- Forms one pivot of a robot's tilting wrist and houses the cross shaft that drives the tool.
- Datum: the wrist's centre; distances run outward along the pivot axis.
- Wrist body: Ø50 bore, seat at 27.5 with four M2.5 threads on a 55 circle, in a Ø60.5 counterbore that ends at 32.5.
- Forearm: a lip seal for a 50 mm shaft between 36 and 41, then a 50 × 65 × 7 bearing from 41.5 to 48.5, which must be kept from sliding off.
- Cross shaft: 8 mm, with an 11 mm collar, in two 8 × 19 × 6 bearings at 25 to 31 and 47 to 53. An 11 × 17 × 4 seal keeps grease from the belt beyond. The gear on the shaft's inner end has a 20 mm hub, which reaches out to 24.
- Loads: about 70 N across the pivot at worst, from wrist and payload, and about 20 N from the gear.
- IP65; ±120° at 300°/s.
- 300 a year.

One turned piece does both jobs, so the pivot and the cross shaft share an axis.

It is 7075-T6, which keeps weight off the end of the arm. Hard anodising gives the forearm's lip seal a hard surface to run on.

A pilot of 49.97 mm enters the wrist body. Its groove takes a 1 mm O-ring, for IP65. A 60 mm flange, 5 mm thick, takes the four screws. Beyond it the 50 mm journal carries seal and bearing, and a snap ring groove 0.3 mm past the bearing keeps that on.

Inside, the two small bearings sit at the ends, 16 mm apart, in seats of 18.99 mm for a light press. The shaft seal lies just inside the outer one and is pressed against a shoulder at 42 mm. The inner bearing's shoulder opens to 16.5 mm, so that it touches the outer ring only.

CAD program (OpenSCAD, mm):

```openscad
// Cartridge. The origin is the wrist's centre and y is the pivot axis; outward is -y, so the brief's distances are negative here.

$fn = 96;
eps = 0.01;

clearance = 2.9;  // for an M2.5 screw
slip = 0.03;
press = 0.02;
groove_width = 1.5;  // for an O-ring's cord of 1
squeezed = 0.78;  // the share of the cord that the groove's depth leaves

// Bearings and seal: bore, outside and width
bearing_6810 = [50, 65, 7];
bearing_698 = [8, 19, 6];
shoulder_698 = 16.5;
seal_bevel = [11, 17, 4];
wrist_width = 65;
wrist_bore = 50;

flange = 60;
pilot_y = -22;
recess = [42, -25];  // diameter and floor
seal_y = -42;
flange_y = -27.5;
end = -53;
screws_pcd = 55;
screws = 4;

bend_bearing_y = -41.5;  // the bearing's inner face
snap_ring = [48.5, 53, 1.5];  // bore, outside and width
snap_groove = [0.3, 1.6];  // float and width

seat_698 = bearing_698[1] - press / 2;
gland_cord = 1;
gland_root = round((wrist_bore - 2 * squeezed * gland_cord) * 10) / 10;
gland_y = flange_y + 1;
bevel_bearings_y = [recess[1] - bearing_698[2], end + bearing_698[2]];  // their inner faces
snap_y = bend_bearing_y - bearing_6810[2] - snap_groove[0];

// Outlines of [diameter, coordinate along the axis]
cartridge_outside = [
    [wrist_bore - slip - 1, pilot_y],
    [wrist_bore - slip, pilot_y - 0.5],
    [wrist_bore - slip, flange_y],
    [flange, flange_y],
    [flange, -wrist_width / 2],
    [bearing_6810[0], -wrist_width / 2],
    [bearing_6810[0], end + 1],
    [bearing_6810[0] - 1, end]
];
cartridge_inside = [
    [bearing_698[1] + 1, end],
    [seat_698, end + 0.5],
    [seat_698, bevel_bearings_y[1]],
    [seal_bevel[1] + 0.6, bevel_bearings_y[1]],
    [seal_bevel[1], bevel_bearings_y[1] + 0.6],
    [seal_bevel[1], seal_y],
    [seal_bevel[0] + 3, seal_y],
    [seal_bevel[0] + 3, bevel_bearings_y[0] - 2],
    [shoulder_698, bevel_bearings_y[0] - 2],
    [shoulder_698, bevel_bearings_y[0]],
    [seat_698, bevel_bearings_y[0]],
    [seat_698, recess[1] - 0.5],
    [bearing_698[1] + 1, recess[1]],
    recess,
    [recess[0], pilot_y]
];

// Half section of a groove in a pilot, from y upwards
module groove(pilot, root, y, width) {
    translate([root / 2, y])
        square([(pilot + 1 - root) / 2, width]);
}

module section() {
    difference() {
        polygon([for (p = concat(cartridge_outside, cartridge_inside)) [p[0] / 2, p[1]]]);
        groove(wrist_bore, gland_root, gland_y, groove_width);
        groove(bearing_6810[0], snap_ring[0], snap_y - snap_groove[1], snap_groove[1]);
    }
}

// The wrist's right-hand journal, with the bearings and the seal of the bevel shaft inside
module cartridge() {
    rotate([-90, 0, 0])
        difference() {
            rotate_extrude() section();
            for (k = [0 : screws - 1])
                rotate(45 + 360 * k / screws)
                    translate([screws_pcd / 2, 0, -wrist_width / 2 - eps])
                        cylinder(d = clearance, h = flange_y + wrist_width / 2 + 2 * eps);
        }
}

cartridge();
```
